- Carries a pipette's disposable tip and houses its piston seal and springs. Heights count from the handle's foot.
- Tip: 5.2 mm mouth, widening 0.07 mm per mm, seated 7 mm deep by up to 20 N. The cone ends at −96 mm, 4.75 mm across.
- Frame: M14 × 1 internal thread from 12.5 mm up. The handle's floor, at 10.5–12.5 mm with a 14.2 mm hole, is clamped between.
- A calibration sleeve comes down to 18 mm.
- The 4 mm piston's end moves from −17.3 to −36.3 mm.
- O-ring 3.8 × 1.5 mm, under a 7.6 mm bush standing at −9.5 mm. A 7.2 mm spring rises from the bush.
- A 10 mm spring stands at 3 mm; its 10.8 mm ring descends to 17.5 mm.
- An ejector sleeve surrounds it: bore 5.9 mm at −84 mm, 8 mm at −30 mm.
- Unscrewed for service with a spanner. Steam at 121 °C; 50,000 yearly.

Two seals and a clamped thread depend on this part keeping its shape through steam. PPS-GF40 is stiff, creeps little and takes up hardly any water. Moulding along the axis leaves no parting line on the taper.

- **Taper:** 4.75 mm at the end, widening 0.07 mm per mm for 10 mm. Seven millimetres up it is 5.24 mm, a press of 0.04 mm in the tip. Even at the end, 1.3 mm of wall surrounds a 2.2 mm air hole: 20 N / 14 mm² = 1.4 MPa.
- **Air bore:** about 4.3 mm where the piston ends its stroke, then narrowing. The narrowing saves air, but about 0.5 ml is still left below the piston, twice what its 19 mm of travel displaces. This air stretches under the liquid's weight, and calibration has to make that good.
- **Gland:** 6.6 mm across, so the gap is (6.6 − 4) / 2 = 1.3 mm and the cord is squeezed 13%. A ledge above takes the bush.
- **Spring chamber:** 10.3 mm, with a wider mouth that receives the ring.
- **Flange:** 17 mm across, it clamps the floor.
- **Hexagon:** 12 mm, reaching 7 mm below the handle, where an open spanner fits.

The part in CadQuery (millimetres):

```python
"""Tip cone."""

import math

import cadquery as cq

FOOT = 139
DRAFT = 0.6
FLOOR = 10.5
THREAD_D = 14
RING_D = 10.8
CONE_TOP = 18
CONE_FLANGE = 9
SPRING_LEDGE = 3
BUSH_LOW = -9.5
BUSH_D = 7.6
HEX_AF, HEX_LOW, HEX_TOP = 12, -7, 1  # for an open spanner, below the handle's foot
GLAND_D = 6.6
GLAND_L = 1.65
CONE_END_D = 4.75
TIP_TAPER = 0.07
TIP_SEAT = 7
TIP_L = 50
CONE_END = TIP_L - TIP_SEAT - FOOT


def spin(*points):
    """Revolves a polygon of (radius, height) about z."""
    return cq.Workplane("XZ").polyline(points).close().revolve(360, (0, 0), (0, 1))


end_r, bush_r, mouth_r, gland_r, gland = CONE_END_D / 2, BUSH_D / 2, RING_D / 2 + 0.25, GLAND_D / 2, BUSH_LOW - GLAND_L

body = spin(
    (0, CONE_END), (end_r - 0.2, CONE_END), (end_r + 0.1 * TIP_TAPER, CONE_END + 0.2), (end_r + 5 * TIP_TAPER, CONE_END + 10), (3.45, -33),
    (4.3, -22), (5.4, -11), (5.5, HEX_LOW), (5.5, HEX_TOP), (7.05, HEX_TOP), (7.15, CONE_FLANGE), (8.5, CONE_FLANGE), (8.5, FLOOR),
    (THREAD_D / 2, FLOOR), (THREAD_D / 2, CONE_TOP - 0.5), (THREAD_D / 2 - 0.5, CONE_TOP), (0, CONE_TOP))

hex_h = HEX_TOP - HEX_LOW
low_af = HEX_AF - 2 * hex_h * math.tan(math.radians(DRAFT))
across_corners = 1 / math.cos(math.radians(30))
hexagon = (
    cq.Workplane("XY", origin=(0, 0, HEX_LOW))
    .polygon(6, low_af * across_corners)
    .workplane(offset=hex_h)
    .polygon(6, HEX_AF * across_corners)
    .loft(ruled=True)
)

bore = spin(
    (0, CONE_END), (1.1, CONE_END), (2.15, -37), (2.4, gland), (gland_r, gland), (gland_r, BUSH_LOW - 0.3), (gland_r + 0.15, BUSH_LOW), (bush_r + 0.13, BUSH_LOW),
    (bush_r + 0.25, SPRING_LEDGE), (5.15, SPRING_LEDGE), (5.28, CONE_TOP - 1.3), (mouth_r, CONE_TOP - 0.9), (mouth_r, CONE_TOP), (0, CONE_TOP))

result = body.union(hexagon).cut(bore)
```
